- Closes the open ends of the steel tubes that carry a weight bench's leg rollers, so nobody touches a sawn edge.
- Tube: 20 mm outside, 17 mm bore, powder-coated outside.
- A foam roller with an 18 mm bore is pushed over the capped end afterwards. Its end face comes to rest 2.5 mm beyond the tube's end, and the closed end should finish level with it.
- Must go in by hand or mallet, without glue, and stay in while the roller is pushed on or pulled off.
- Sweat and skin contact, indoors.
- Six per bench, 180,000 a year.

Injection moulding is the obvious process for 180,000 small caps, and a soft thermoplastic elastomer grips a sawn tube without glue.

The flange is 2.5 mm thick, so it finishes level with the roller. I make it 19.5 mm across, slightly smaller than the tube, and round its outer edge by 1 mm. The foam then slides over it without catching and pulling it out.

The plug goes 10 mm deep. Two barbs stand 0.35 mm a side larger than the 17 mm bore and bite as the cap is pressed in; the end tapers to 15.8 mm to find the hole. The plug is hollow with a wall of about 2 mm, which lets the barbs give way and keeps the moulding's thickness even.

The part in CadQuery (millimetres):

```python
"""Pad cap."""

import cadquery as cq

PAD_TUBE = (20, 1.5)
DRAFT = 0.6  # mouldings
CAP_T, CAP_INSET, CAP_WALL, CAP_PLUG, CAP_R = 2.5, 0.25, 2, 10, 1
CAP_RIBS = [(0, 0.12), (2, 0.1), (2.5, 0.35), (5, 0.1), (5.5, 0.35), (CAP_PLUG, -0.6)]  # (depth, grip on the bore)

diameter, wall = PAD_TUBE
bore = diameter / 2 - wall

cap = (
    cq.Workplane("XY")
    .circle(diameter / 2 - CAP_INSET)
    .extrude(CAP_T)
    .faces(">Z")
    .edges()
    .fillet(CAP_R)
)

plug = (
    cq.Workplane("XZ")
    .polyline([(0, 0)] + [(bore + grip, -depth) for depth, grip in CAP_RIBS] + [(0, -CAP_PLUG)])
    .close()
    .revolve(360, (0, 0, 0), (0, 1, 0))
)

cavity = (
    cq.Workplane("XY", origin=(0, 0, -CAP_PLUG))
    .circle(bore - CAP_WALL)
    .extrude(CAP_PLUG, taper=DRAFT)
    .faces(">Z")
    .edges()
    .fillet(CAP_R * 0.75)
)

result = cap.union(plug).cut(cavity)
```
